Background: a drone's autopilot, with its motion sensors, rides above the power board on four pillars. Something has to carry it there.

- Datum: centre of the four pillars, at their tops. They are M3, tapped, at x ±31.5 and y ±14.5, and 6 tall.
- The autopilot is 54 × 39 and weighs 42 g. It sits on a self-adhesive damping pad, 50 × 35, centred on the datum.
- Battery sockets, 13 tall, stand on the board from x ±37.5 outward.
- Pulls of 4 g. The sensors must not see the support bend.
- Dry, inside the hull, on days of 40 °C.
- 120 a year.

Flat and stiff is all this has to be, so it is one laser-cut blank of 2 mm 6061 aluminium with no bends. Under the autopilot's 1.65 N at 4 g it sags by about 0.01 mm.

At 71 × 41 with 4 mm corners it covers the pillars and stays 2 mm clear of the battery sockets on each side. The four holes are 3.4 for M3. Their button heads stop 1.6 mm short of the autopilot's case, so the screws can be reached with the autopilot in place.

A 34 × 19 window in the middle takes out 3.4 g of about 16. It leaves a border 8 mm wide under the pad on all sides, enough for the adhesive to hold. Tumbling takes off the laser's burr, which could otherwise cut a lead. In the dry hull the plate stays bare.

The model, in CadQuery:

```python
"""Autopilot shelf. z = 0 is the middle of its thickness, 1 mm above the pillars' tops."""

import cadquery as cq

M3_CLEAR = 3.4
SHELF_HOLES = [(x, y) for y in (-14.5, 14.5) for x in (-31.5, 31.5)]
SHELF = (71, 41)
SHELF_THICK = 2

window = cq.Workplane("XY").box(34, 19, 2 * SHELF_THICK).edges("|Z").fillet(5)

result = (
    cq.Workplane("XY")
    .box(*SHELF, SHELF_THICK)
    .edges("|Z")
    .fillet(4)
    .cut(window)
    .faces(">Z")
    .workplane(origin=(0, 0, 0))
    .pushPoints(SHELF_HOLES)
    .hole(M3_CLEAR)
)
```
